A blower's lead is soldered to a small board inside the housing. A tug on the lead must not reach those joints, so something has to hold the wires where they leave.

The place, with heights from the housing's top face:
- four wires, 1.3 mm thick, side by side in a channel 5.8 mm wide;
- a rib under the wires, its top at -1.3 mm;
- the channel's floor has its underside at -2.5 mm, open to the blower's inside;
- a slot on each side of the channel goes right through. It is 3.6 mm long along the wires and runs from 2.9 to 5.2 mm off the centre line;
- a chassis cover 0.7 mm above the top face.

The insulation must not be cut. Air reaches 65 °C. One per blower, 30,000 a year; it is never taken off again.

Since it never comes off, a staple is enough. It is stamped from 0.3 mm stainless strip, 2.6 mm wide, which bends by hand tool, stays bent and doesn't rust in the air stream.

The legs stand 5.9 mm apart inside, so they drop into the slots just outside the channel. Once it is in, the feet are folded inward under the channel's floor, and their grip is on solid plastic rather than on the wires.

Its crown lies 0.2 mm below the housing's top face inside, which leaves 1.1 mm over the rib for 1.3 mm wires. That squeeze holds them against a pull. The crown's corners are rounded to 1.5 mm inside, so no sharp fold presses on the insulation, and tumbling takes the burrs off the edges. Outside, the crown stands only 0.1 mm above the top face, clear of the cover.

CAD program (FreeCAD, mm):

```python
"""Wire clip. A staple over the wires; its feet are folded under the channel's floor once it is in.

x runs along the wires. z = 0 is the crown's underside, 0.2 mm below the housing's top face.
BLOWER_H and CLIP_Z are heights from the housing's foot.
"""

import FreeCAD as App
import Part
from FreeCAD import Vector
import math

BLOWER_H = 15
TOP_T = 2.5
CLIP_W = 2.6
CLIP_T = 0.3
CLIP_R = 1.5
CLIP_SPAN = 5.9
CLIP_Z = 14.8
CLIP_FOOT, CLIP_FOOT_R = 1.2, 0.3
CEILING = BLOWER_H - TOP_T
folded = True

unfolded_foot = CLIP_FOOT + math.pi / 2 * (CLIP_FOOT_R + CLIP_T / 2) - CLIP_FOOT_R
height = CLIP_Z - CEILING + (0 if folded else unfolded_foot)


def edges_along_x(shape, z):
    return [
        e
        for e in shape.Edges
        if e.BoundBox.XLength > CLIP_W / 2 and abs(e.CenterOfMass.z - z) < 1e-4
    ]


def block(grow):
    width = CLIP_SPAN + 2 * grow
    bottom = -height - grow
    body = Part.makeBox(
        CLIP_W, width, height + 2 * grow, Vector(-CLIP_W / 2, -width / 2, bottom)
    )
    body = body.makeFillet(CLIP_R + grow, edges_along_x(body, grow))
    if folded:
        body = body.makeFillet(CLIP_FOOT_R + grow, edges_along_x(body, bottom))
    return body


inside = block(0)
mouth = CLIP_SPAN - 2 * (CLIP_FOOT + CLIP_FOOT_R) if folded else 2 * CLIP_SPAN
opening = Part.makeBox(CLIP_W, mouth, 1, Vector(-CLIP_W / 2, -mouth / 2, -height - 1))
clip = block(CLIP_T).cut(inside).cut(opening)

result = clip
Part.show(result)
```
